Lets a fork-type light sensor count how far a robot's wheel has turned.

- It sits on the inner end of the wheel's shaft: 5.4 mm round with flats 3.6 apart, 7.9 long from a shoulder to the tip. It must neither slip nor creep along.
- The sensor straddles it from above, centred 4.4 mm from the shoulder. Its beam crosses 8 to 10.5 mm above the shaft's axis.
- The wheel is 65 mm in diameter; one count may be at most 12 mm of travel.
- The robot's deck has a cross-shaped opening there: 6.4 mm along the shaft by 20 for the disc, and 14 along the shaft by 7 for the sensor. The deck's top is 14 mm above the axis. Boards lie on it, so stay below.
- 200 rpm, indoors, next to no load.
- Make 40,000 a year.

A 65 mm wheel rolls 204 mm a turn, so 18 counts would do; I take twenty, 10.2 mm each. The slots are 1.3 wide and run from radius 7.4 to 11, which covers the beam's whole range. The bars between them are about 1 mm at their narrowest, which still moulds well.

The disc is 25 across, so its edge stays 1.5 mm below the deck's top. It is moulded in black ABS, which blocks the light. The web is 2 thick, and a 3 mm rim stiffens it.

An 8.4 hub reaches back to the shaft's shoulder and puts the disc in the sensor's middle when it is pushed home. It covers 5.9 mm of the flats and grips them over about 4, where small ribs crush to take up tolerance. The socket's mouth is tapered so that it starts easily.

The part in build123d (millimetres):

```python
"""Encoder disc. Its origin is on the shaft's axis, in the middle of the rim's thickness; its hub, toward -z, stops on the shaft's shoulder at z = -4.4."""

from build123d import *

BASE = (Align.CENTER, Align.CENTER, Align.MIN)
HANG = (Align.CENTER, Align.CENTER, Align.MAX)
TIGHT = 0.02  # interference of a moulded bore; its crush ribs add 0.2
CRUSH_H = 0.1
CRUSH_W = 0.4
CRUSH_PITCH = 2
LEAD_IN, LEAD_IN_TAPER = 0.3, 9  # at the mouths of bores and sockets
WINDOW_X = 17.5
DISC_D, DISC_T, DISC_WEB, DISC_RIM, DISC_HUB_D = 25, 3, 2, 1.1, 8.4
SLOTS, SLOT_W, SLOT_R = 20, 1.3, (7.4, 11)
GEARBOX_X = 32.4
SHAFT_D, SHAFT_FLATS, SHAFT_L, FLAT_L = 5.4, 3.6, 36.8, 7.9  # TT motor output shaft
SHOULDER_Z = SHAFT_L / 2 - FLAT_L


def double_d(d, flats):
    """A circle with two flats, square to y."""
    with BuildSketch() as section:
        Circle(d / 2)
        Rectangle(d + 1, flats, mode=Mode.INTERSECT)
    return section.sketch


def shaft_socket():
    """The section of a socket for the TT shaft: snug on its round flanks, with two crush ribs on each flat."""
    with BuildSketch() as socket:
        add(double_d(SHAFT_D - TIGHT, SHAFT_FLATS))
        with GridLocations(CRUSH_PITCH, SHAFT_FLATS, 2, 2):
            Ellipse(CRUSH_W / 2, CRUSH_H, mode=Mode.SUBTRACT)
    return socket.sketch


DISC_Z = GEARBOX_X - WINDOW_X

with BuildPart() as disc:
    Cylinder(DISC_D / 2, DISC_T)
    with Locations((0, 0, DISC_WEB - DISC_T / 2)):
        Cylinder(DISC_D / 2 - DISC_RIM, DISC_T, align=BASE, mode=Mode.SUBTRACT)
    with Locations((0, 0, DISC_T / 2)):
        Cylinder(DISC_HUB_D / 2, DISC_Z - SHOULDER_Z + DISC_T / 2, align=HANG)
    fillet([e for e in disc.edges().filter_by(GeomType.CIRCLE).filter_by_position(Axis.Z, -DISC_T / 2 - 0.1, DISC_T / 2 - 0.1) if e.radius < DISC_D / 2 - 0.1], 0.35)
    with PolarLocations(sum(SLOT_R) / 2, SLOTS):
        Box(SLOT_R[1] - SLOT_R[0], SLOT_W, 2 * DISC_T, mode=Mode.SUBTRACT)
    extrude(shaft_socket(), FLAT_L, both=True, mode=Mode.SUBTRACT)
    extrude(Plane.XY.offset(SHOULDER_Z - DISC_Z) * double_d(SHAFT_D + 2 * LEAD_IN, SHAFT_FLATS + 2 * LEAD_IN), FLAT_L / 2, taper=LEAD_IN_TAPER, mode=Mode.SUBTRACT)

result = disc.part
```
